The lower end of an open 15 mm lift belt must be fixed to a printer's carriage and drawn up by as much as 20 mm to tension it to 250 N. From the carriage plate's face (out) and the belt's back (behind), the belt's centre runs 14 mm out, an M5 × 70 jack screw hangs down 24 mm from a fixed block 14 mm out and 8 mm behind, and the plate has two M5 threads 29 mm behind, 12 mm apart in height, their middle 32.5 mm below the fixed block. A bought grooved clamp plate, 28 × 45 mm with four M4 holes at 20 × 30 mm, presses the belt on; inductive switches pass 30 mm out, 26 to 44 mm behind, and a guide block stands 42 mm behind. The maker needs 200 a year.

The part slides, then locks. It is a 6061 block, 28 mm wide, 38 mm deep and 45 mm high, milled square so that it slides flat on the carriage plate.

The front takes the clamp plate with four M4 threads, 10 mm deep. The jack screw's M5 thread fills only the top 14 mm; below it the hole opens to 6.6 mm, so the screw can run on as the block climbs. With a standard cap screw it would climb only 18 of the 20 mm: an M5 × 70 has 22 mm of thread, so 2 mm of plain shank would hang below the fixed block and stop it. So the fixed block's designer is asked for an M5 × 70 cap screw that is threaded up to its head; on that the block climbs all 20 mm.

Two bolts through the rear ear lock it. Their slot is 5.5 mm wide and 32 mm between end centres: 12 mm of bolt spacing plus 20 mm of travel. They also take the turning moment of the belt, which pulls about 9 mm in front of the jack.

The ear is cut back to 12 mm thick. On the full 28 mm, washers and bolt heads would stand 34 mm out and hit the switches at 30 mm. Now they end at 18 mm, 12 mm clear of the noses.

The model, in build123d:

```python
"""Belt tensioner. x runs out (right) from the belt's centre, 14 from the carriage plate's face; y runs behind from the belt's back; z runs up from the block's middle."""

from build123d import *

RIGHT = (1, 0, 0)
BACK, FRONT = (0, 1, 0), (0, -1, 0)


def grid(across, along, centre=(0, 0)):
    """The corners of a rectangular hole pattern."""
    return [(centre[0] + i * across / 2, centre[1] + j * along / 2) for i in (-1, 1) for j in (-1, 1)]


PITCH = {3: 0.5, 4: 0.7, 5: 0.8, 6: 1, 8: 1.25, 12: 1.75}
TAP_DRILL = {3: 2.5, 4: 3.3, 5: 4.2, 6: 5, 8: 6.8, 12: 10.2}
CLEAR = {3: 3.4, 4: 4.5, 5: 5.5, 6: 6.6, 8: 9}
CLAMP_W = 28
CLAMP_D = 38
CLAMP_H = 45
CLAMP_SCREWS, CLAMP_BOLT_Y, CLAMP_BOLT_PITCH = grid(20, 30), 29, 12
CLAMP_RELIEF = (16, 20)  # keeps the bolts out of the switches' range
TAKE_UP, JACK_Y, JACK_THREAD = 20, 8, 14  # the whole take-up needs a jack screw threaded up to its head


def facing(way, *points, x=None):
    """Places at the points, with their z along way."""
    return [Plane(Vector(p), x_dir=x or (BACK if way[0] else RIGHT), z_dir=way).location for p in points]


def between(x0, x1, y0, y1):
    """The corners of a rectangle, for a sketch."""
    return (x0, y0), (x1, y0), (x1, y1), (x0, y1)


def tapped(d, depth):
    """Blind threads at the current places, with the tap drill three pitches deeper."""
    Hole(d / 2, depth)
    Hole(TAP_DRILL[d] / 2, depth + 3 * PITCH[d])


def belt_block():
    """One end of the belt is clamped to its front; its ear is bolted to the carriage plate from the right."""
    with BuildPart() as block:
        with BuildSketch():
            Polygon(*between(-CLAMP_W / 2, CLAMP_W / 2, 0, CLAMP_D), align=None)
            Polygon(*between(CLAMP_W / 2 - CLAMP_RELIEF[0], CLAMP_W / 2, CLAMP_RELIEF[1], CLAMP_D), align=None, mode=Mode.SUBTRACT)
        extrude(amount=CLAMP_H / 2, both=True)
        with Locations(*facing(FRONT, *((x, 0, z) for x, z in CLAMP_SCREWS))):
            tapped(4, 10)
    return block.part


with BuildPart() as tensioner:
    add(belt_block())
    with BuildSketch(Plane.YZ):
        with Locations((CLAMP_BOLT_Y, 0)):
            SlotCenterToCenter(CLAMP_BOLT_PITCH + TAKE_UP, CLEAR[5], rotation=90)
    extrude(amount=-CLAMP_W, mode=Mode.SUBTRACT)
    with Locations((0, JACK_Y, -CLAMP_H / 2)):
        Hole(5 / 2)
        Hole(CLEAR[6] / 2, CLAMP_H - JACK_THREAD)

result = tensioner.part
```
